This rib closes the inner end of a drone's detachable left wing and butts against a matching rib on the fuselage.

Datum: x forward and z up on the wing's chord line.

- Aerofoil: from x = 327 to −188, rising 8% of its chord above the line and 4% below. Skins 0.8 mm thick lie on its edge.
- Spar tubes held in it: 27 mm diameter at (90, 9), 16 mm at (−60, 6). A 3 g gust puts up to 410 N across the larger.
- Latch pin: 8 mm shank at (160, 6), with a 16 mm collar on the wing side pulling up to 300 N.
- D-sub plug at (10, 8), on the wing side: shell 39.8 × 9.2 mm, two M3 countersunk screws 47 apart. The screw heads may not stand proud of the joint face.
- Dry inside, −10 to 45 °C.
- 150 a year.

Everything that crosses the wing joint passes through this rib, so hole positions matter most. A laser cuts the outline and all the openings in one setting from 3 mm birch ply, and they stay true to each other.

The large tube bears on 27 × 3 mm, so 410 N makes 5.1 MPa. At least 13 mm of ply remains above and below it. Tube holes have 0.2 mm of play for glue. The pin's hole is 8.2 mm, which leaves the collar a full ring of ply to pull on.

The plug's opening is 40.8 × 10.2 mm, 0.5 mm clear all round the shell. Its two screw holes are countersunk from the joint face, so the ribs close flat.

Three slots lighten the plate, two ahead of the latch pin and one behind the rear tube. They keep about 4 mm of ply along each skin for the bond. Between the tubes I cut nothing but the plug's opening and its screw holes.

The part in build123d (millimetres):

```python
"""Left root rib, drawn flat: x forward, y up from the chord line (the brief's z), z towards the fuselage from the middle of the ply."""

import math
from collections import namedtuple
from build123d import *

GLUE = 0.12  # glue line between a skin and what it covers
BUTT = 0.15  # glue line at the end of a skin
PLY = 3
TAB_PLAY = 0.2
CLEAR = {2.2: 2.5, 3: 3.4, 4: 4.5}  # clearance holes
SINK_D = 6.72
ROOT, WING_END, ROOT_GAP = 250, 1150, 0.4
JOINT = ROOT + ROOT_GAP / 2  # where stub rib and root rib meet
WING_FRONT, WING_BACK = 327, -188  # leading and trailing edge at the root
FRONT_SWEEP, BACK_SWEEP = 0.32, 0.05
CREST = 0.3  # thickest place of every aerofoil, as a part of its chord
WING_HIGH = {1: 0.08, -1: 0.04}  # upper and lower side, as parts of the chord
SKIN = 0.8
Tube = namedtuple("Tube", "x z outer inner core end bolt")  # core: the joiner's bore; bolt: the boom screw's place along the boom
MAIN, REAR = Tube(90, 9, 27, 25, 23, 560, 112), Tube(-60, 6, 16, 14, 12, 1128, -42)
BOOM_Y, HARDPOINT_W = 536, 20
RIB_YS = (JOINT + PLY / 2, 390, BOOM_Y - (HARDPOINT_W + PLY) / 2, BOOM_Y + (HARDPOINT_W + PLY) / 2, 750, 900, 1020, 1125)
RIB_RAIL = 5
WEB_PART, WEB_SPAN, LAP_Z = 0.15, (256, 1138), 5  # the spar web's place along the chord, its ends, the height of its half-laps
ROOT_PLUG = (10, 8)  # x, z
DSUB_SHELL = (39.8, 9.2)
DSUB_R = 3
DSUB_PITCH = 47
DSUB_PLAY = 0.5  # round the shell in its opening
LOCK_X = 160
LOCK_Z = 6
LOCK_D = 8
SPAR_X = 11.5
SPAR_T = 2


def crossing(f, inside, outside):
    """Where f rises through 0 between two places."""
    for _ in range(26):
        middle = (inside + outside) / 2
        inside, outside = (middle, outside) if f(middle) < 0 else (inside, middle)
    return inside


def wing_edges(y):
    return WING_FRONT - FRONT_SWEEP * (y - ROOT), WING_BACK - BACK_SWEEP * (y - ROOT)


def foil_shape(part):
    """An aerofoil at that part of its chord: how far into the elliptic nose, and how far down the tapering back."""
    u = max(part - CREST, 0) / (1 - CREST)
    return max(1 - part / CREST, 0), u * u * (1.5 - 0.5 * u) if u < 1 else 1.5 * u - 0.5


def foil_height(x, front, back, high):
    nose, drop = foil_shape((front - x) / (front - back))
    return high * (front - back) * (math.sqrt(max(1 - nose * nose, 0)) - drop)


def curve(points):
    return Edge.make_spline([Vector(p) for p in points], parameters=list(range(len(points))))


def band(first, second):
    """Two smooth lines that run side by side, joined at their ends."""
    ends = [Edge.make_line(first[k], second[k]) for k in (0, -1) if math.dist(first[k], second[k]) > 1e-6]
    return Wire([curve(first), curve(second), *ends])


def across(y, z=0, roll=0, x=0):
    """The plane of a rib at y: its x forward, its y up."""
    return Plane((x, y, z), x_dir=(1, 0, 0), z_dir=(0, -math.cos(math.radians(roll)), -math.sin(math.radians(roll))))


def foil_measure(edges, high, x, y, z):
    """Below 0 inside a straight-tapered panel."""
    front, back = edges(y)
    nose, drop = foil_shape((front - x) / (front - back))
    return (math.hypot(z / (high * (front - back)), nose) - 1 + drop) * WING_HIGH[1] * (front - back)


def wing_measure(x, y, z, side):
    return foil_measure(wing_edges, WING_HIGH[side], x, y, z)


def depth_in(measure, x, y, z, side, inset):
    """Below 0 where the point lies more than inset under the surface; y and z count from the middle."""
    m = measure(x, y, z, side)
    if not inset:
        return m
    rise = math.hypot(measure(x + 0.01, y, z, side) - m, measure(x, y + 0.01, z, side) - m, measure(x, y, z + 0.01, side) - m) / 0.01
    return m + inset * rise


def under(measure, point, inset=0.0):
    x, y, z = point
    return depth_in(measure, x, abs(y), abs(z), 1 if z >= 0 else -1, inset)


def frame_face(measure, wall, plane, thickness=PLY, blunt=2, count=28, reach=400):
    """The outline of a flat frame that stands in the plane, a glue line clear of the skin on both its faces."""
    axes = list(zip(*(tuple(v) for v in (plane.origin, plane.x_dir, plane.y_dir, plane.z_dir))))

    def clear(u, v):
        return max(under(measure, [o + u * a + v * b + w * c for o, a, b, c in axes], wall + GLUE) for w in (-thickness / 2, thickness / 2))

    low, high = (way * crossing(lambda u: max(clear(way * u, blunt), clear(way * u, -blunt)), 0, reach) for way in (-1, 1))
    places = [low + (high - low) * (1 - math.cos(k * math.pi / count)) / 2 for k in range(count + 1)]
    return Face(band(*([(u, side * crossing(lambda v: clear(u, side * v), 0, 200), 0) for u in places] for side in (1, -1))))


Panel = namedtuple("Panel", "edges high measure skin glue start end place hinge length link throw")  # hinge, length, link, throw: of its control surface
WING = Panel(wing_edges, WING_HIGH, wing_measure, SKIN, GLUE, ROOT + ROOT_GAP, WING_END - BUTT, Pos(), Pos(-150, 760, 3), 368, 45, 20)


def pair(pitch):
    return [Pos(a * pitch / 2, 0) for a in (1, -1)]


def spar_web_x(y):
    front, back = wing_edges(y)
    return front - WEB_PART * (front - back)


WEB_SWEEP = math.degrees(math.atan(spar_web_x(0) - spar_web_x(1)))


def on_each(places, *offsets):
    return [at * offset for at in places for offset in offsets]


DSUB_HOLES = pair(DSUB_PITCH)


def window(x, y, length, width=None, radius=None, angle=0):
    """A round hole, a slot or a rounded rectangle."""
    with BuildSketch() as shape:
        with Locations((x, y)):
            if width is None:
                Circle(length / 2)
            elif radius is None:
                SlotOverall(length, width, rotation=angle)
            else:
                RectangleRounded(length, width, radius, rotation=angle)
    return shape.face()


def plate(sketch, thickness=PLY, sunk=(), sunk_side=1):
    """A flat piece about its middle plane; sunk: the places of countersunk M3 holes."""
    with BuildPart() as part:
        extrude(sketch, amount=thickness / 2, both=True)
        if sunk:
            with Locations([at * Pos(0, 0, sunk_side * thickness / 2) * Rot(90 - 90 * sunk_side, 0, 0) for at in sunk]):
                CounterSinkHole(CLEAR[3] / 2, SINK_D / 2, counter_sink_angle=90)
    return part.part


def holes(places, diameter):
    with Locations(places):
        Circle(diameter / 2, mode=Mode.SUBTRACT)


def cut_out(*faces):
    add(faces, mode=Mode.SUBTRACT)


def dsub_outline():
    return window(0, 0, *(size + 2 * DSUB_PLAY for size in DSUB_SHELL), DSUB_R)


def dsub_screws(at=Pos()):
    return on_each([at], *DSUB_HOLES)


def lightening(y, front, back):
    """A slot in a wing rib that leaves a rail above and below it."""
    top, bottom = (min(foil_height(x, *wing_edges(y), WING_HIGH[side]) for x in (front - 4, back + 4)) - RIB_RAIL for side in (1, -1))
    return window((front + back) / 2, (top - bottom) / 2, front - back, top + bottom, min(top + bottom, front - back) / 2 - 0.5)


def rib_face(y):
    web = spar_web_x(y)
    with BuildSketch() as outline:
        add(frame_face(wing_measure, SKIN, across(y)))
        for tube in (MAIN, REAR):
            if y < tube.end:
                holes([(tube.x, tube.z)], tube.outer + TAB_PLAY)
        if y > WING.hinge.position.Y:
            with Locations((WING.hinge.position.X + SPAR_X + SPAR_T + 0.1, 0)):
                Rectangle(400, 100, align=(Align.MIN, Align.CENTER), mode=Mode.INTERSECT)
        if y > WEB_SPAN[0]:
            with Locations((web, LAP_Z)):
                Rectangle(lap_width(), 60, align=(Align.CENTER, Align.MIN), mode=Mode.SUBTRACT)
    return outline.sketch


def lap_width():
    return round(PLY * (1 + math.sin(math.radians(WEB_SWEEP))) / math.cos(math.radians(WEB_SWEEP)) + TAB_PLAY, 1)


side = 1

with BuildSketch() as outline:
    add(rib_face(RIB_YS[0]))
    holes([(LOCK_X, LOCK_Z)], LOCK_D + 0.2)
    cut_out(Pos(*ROOT_PLUG) * dsub_outline(), lightening(RIB_YS[0], 240, 180), lightening(RIB_YS[0], 296, 262), lightening(RIB_YS[0], -78, -130))

result = plate(outline.sketch, sunk=dsub_screws(Pos(*ROOT_PLUG)), sunk_side=side)
```
